Between the lifting arm and the tool head of a concrete levelling robot sits a steel yoke with two cheeks, which turn on a 16 mm shaft in flanged bushes, 18 mm outside and 8 mm long behind the flange, and are welded to the ends of a 50 mm square tube centred 52 mm ahead of the shaft and 78 mm above it. The cheeks run inside arm eyes 180 mm apart, with 2.9 mm on each side for flange, shim and play, and each takes up to 5.8 kN fore and aft at the shaft, when one end of the scraper snags and the drives pull on. The head rolls about a fore-aft axis level with the tube's centre and must be stopped at 5° by its own 40 mm square crossbeam, centred 22 mm behind and 66 mm below the shaft, meeting the cheeks; 400 are needed a year.

Each cheek joins three points in one plane, so it is a flat profile cut by laser. It is S235, to weld to the tube.

The thickness is 10 mm, which seats the 8 mm bush fully. The force at the shaft bends the neck below the tube. There the cheek is about 30 mm wide, and 5.8 kN on a lever of 31 mm gives roughly 120 MPa, about half the yield strength of S235. Large radii on both sides of the neck keep that from peaking.

Round the tube's end the cheek is 56 mm square, 3 mm larger on every side, which leaves a ledge for the weld.

Below the shaft a toe reaches down to 38.9 mm, about 7 mm above the level crossbeam. At 5° of roll the crossbeam rises to meet it, so the cheek is also the roll stop and no extra piece is needed.

The 18 mm bores of both cheeks are reamed in line after welding, because welding would pull them out of true.

CAD program (build123d, mm):

```python
"""Head lug."""

import functools
import math
from build123d import *

PLAY = 0.4
PIVOT_D = 16
BUSH_WALL = 1
BUSH_FLANGE = 1
RAIL_W = 20
RAIL_Y = 100
LUG_T = 10
ARM_SHIM = (22, 16.1, 1.5)  # DIN 988, picked at assembly to take up the weldments' error
LUG_Y = RAIL_Y - RAIL_W / 2 - ARM_SHIM[2] - BUSH_FLANGE - PLAY  # outer face of the lugs
CROSSBEAM_AT = (-22, -66)
CROSSBEAM_SQ = 40
WEB_Z = (42, 114)
ROLL_Z = sum(WEB_Z) / 2
ROLL = 5
YOKE_X = 52
YOKE_SQ = 50
CHAMFER = 0.5
piece = functools.cache


def level(z=0):
    """Seen from above: x, y; faces up."""
    return Plane.XY.offset(z)


def blend(before, corner, after, radius):
    """Start, middle and end of the arc that rounds a corner."""
    a, b = (before - corner).normalized(), (after - corner).normalized()
    half = math.radians(a.get_angle(b)) / 2
    run = radius / math.tan(half)
    return corner + a * run, corner + (a + b).normalized() * (radius / math.sin(half) - radius), corner + b * run


def outline(plane, corners):
    """A closed outline through corners (u, v) or (u, v, radius)."""
    points = [Vector(c[0], c[1]) for c in corners]
    turns = [blend(points[k - 1], p, points[(k + 1) % len(points)], c[2]) if c[2:] and c[2] else (p,) for k, (p, c) in enumerate(zip(points, corners))]
    with BuildSketch(plane) as sketch:
        with BuildLine():
            for last, turn in zip(turns[-1:] + turns, turns):
                if (turn[0] - last[-1]).length > 1e-6:
                    Line(last[-1], turn[0])
                if len(turn) == 3:
                    ThreePointArc(*turn)
        make_face()
    return sketch.sketch


def circles(plane, d, centres=((0, 0),)):
    with BuildSketch(plane) as sketch:
        with Locations(*centres):
            Circle(d / 2)
    return sketch.sketch


def cut(sketch, depth, both=False):
    extrude(sketch, depth, both=both, mode=Mode.SUBTRACT)


def lead_in(part, d, where=lambda mouth: True):
    """Chamfers the mouths of the bores of one diameter."""
    chamfer([e for e in part.edges().filter_by(GeomType.CIRCLE) if e.is_closed and abs(2 * e.radius - d) < 1e-6 and where(e.arc_center)], CHAMFER)


@piece
def make_head_lug():
    """A cheek of the yoke between arm and head. Its toe meets the crossbeam at the end of the roll.

    Drawn lying flat, from the shaft's axis: x is forward and y is up in the machine"""
    (x, z), r, half, roll = CROSSBEAM_AT, 19, YOKE_SQ / 2 + 3, math.radians(ROLL)
    toe = ROLL_Z - (ROLL_Z - z - CROSSBEAM_SQ / 2 - LUG_Y * math.sin(roll)) / math.cos(roll)
    with BuildPart() as part:
        extrude(outline(level(), [(x - 8, toe, 3), (x + 14, toe, 3), (r, -12, 15), (46, 23, 30), (YOKE_X + half, ROLL_Z - half, 6),
                                  (YOKE_X + half, ROLL_Z + half, 4), (YOKE_X - half, ROLL_Z + half, 4), (YOKE_X - half, 40, 20), (2 - r, 14, 15)]), LUG_T)
        cut(circles(level(), PIVOT_D + 2 * BUSH_WALL), LUG_T)
        lead_in(part, PIVOT_D + 2 * BUSH_WALL)
    return part.part


result = make_head_lug()
```
